A 2,000 kg jack rolls between two rails when empty and sits on them under load, and a piece at each end of its frame passes 10.5 kN to a 300 x 40 x 12 mm seat whose underside is 4 mm above the rail. From the rail's top and the frame's middle, the frame ends in two tubes, 40 mm wide and 60 mm high, 155 mm to each side and 40 mm down, and in a 6 mm floor whose top is 70 mm down. Roller axles of 16 mm stand 202 mm to each side and 22.5 mm up, and must be free to rise 6 mm; 46 mm wide spring cages, centred below them, reach from 88 mm below the rail's top to 7 mm above it, the gap from frame to rail is 16 mm, the rail is 40 mm wide, and 1,200 pieces are needed a year.

With only 16 mm between frame and rail, this has to be a flat plate. Mine is 10 mm S355, which leaves 6 mm of play. The rail's push acts about 31 mm from the plate's middle; over the seat's 300 mm length that bends it to 65 MPa.

The plate's edges stand 6 mm beyond the seat's top and the floor's underside, as room for weld beads. At both ends it widens into ears 60 mm across, tall enough to back the spring cages.

Each ear has an upright slot 16.5 mm wide and 22 mm long. It lets the axle rise its 6 mm, so the seat reaches the rail after 4 mm, before the axle meets the slot's end. The outline and slots are laser cut.

The model, in FreeCAD:

```python
"""Jack hanger. z is the height above the ground, not the frame's floor; the rail's top is at 2050."""

import FreeCAD as App
import Part
from FreeCAD import Vector

CUT_PLAY = 0.5
RAIL_TOP = 2050
JACK_FLOOR = 1980
HANGER_T = 10
HANGER_EAR = 30
AXLE_X = 202
AXLE_D = 16
JACK_ROLLER_D = 45
AXLE_Z = RAIL_TOP + JACK_ROLLER_D / 2
SEAT, SEAT_GAP, AXLE_TRAVEL = (300, 40, 12), 4, 6  # a load presses the frame down until its seats lie on the rails
CAGE_Z = (RAIL_TOP - 88, RAIL_TOP + 7)
SIDES = (-1, 1)

PLATE_Z = (JACK_FLOOR - 12, RAIL_TOP + SEAT_GAP + SEAT[2] + 6)
EAR_Z = (CAGE_Z[0] - 8, AXLE_Z + 26)


def upright(x, half_width, z):
    return Part.makeBox(
        2 * half_width, HANGER_T, z[1] - z[0], Vector(x - half_width, -HANGER_T / 2, z[0])
    )


def ear(x):
    box = upright(x, HANGER_EAR, EAR_Z)
    corners = [e for e in box.Edges if abs(e.tangentAt(e.FirstParameter).y) > 0.9]
    return box.makeFillet(10, corners)


def axle_slot(x):
    r = (AXLE_D + CUT_PLAY) / 2
    middle = AXLE_Z + AXLE_TRAVEL / 2
    reach = (AXLE_D + AXLE_TRAVEL) / 2
    low, high = middle - reach + r, middle + reach - r
    y = -HANGER_T / 2
    a, b = Vector(x + r, y, low), Vector(x + r, y, high)
    c, d = Vector(x - r, y, high), Vector(x - r, y, low)
    outline = Part.Wire([
        Part.LineSegment(a, b).toShape(),
        Part.Arc(b, Vector(x, y, high + r), c).toShape(),
        Part.LineSegment(c, d).toShape(),
        Part.Arc(d, Vector(x, y, low - r), a).toShape(),
    ])
    return Part.Face(outline).extrude(Vector(0, HANGER_T, 0))


plate = upright(0, AXLE_X, PLATE_Z)
ears = [ear(s * AXLE_X) for s in SIDES]
axle_slots = [axle_slot(s * AXLE_X) for s in SIDES]

result = plate.multiFuse(ears).cut(axle_slots).removeSplitter()
Part.show(result)
```
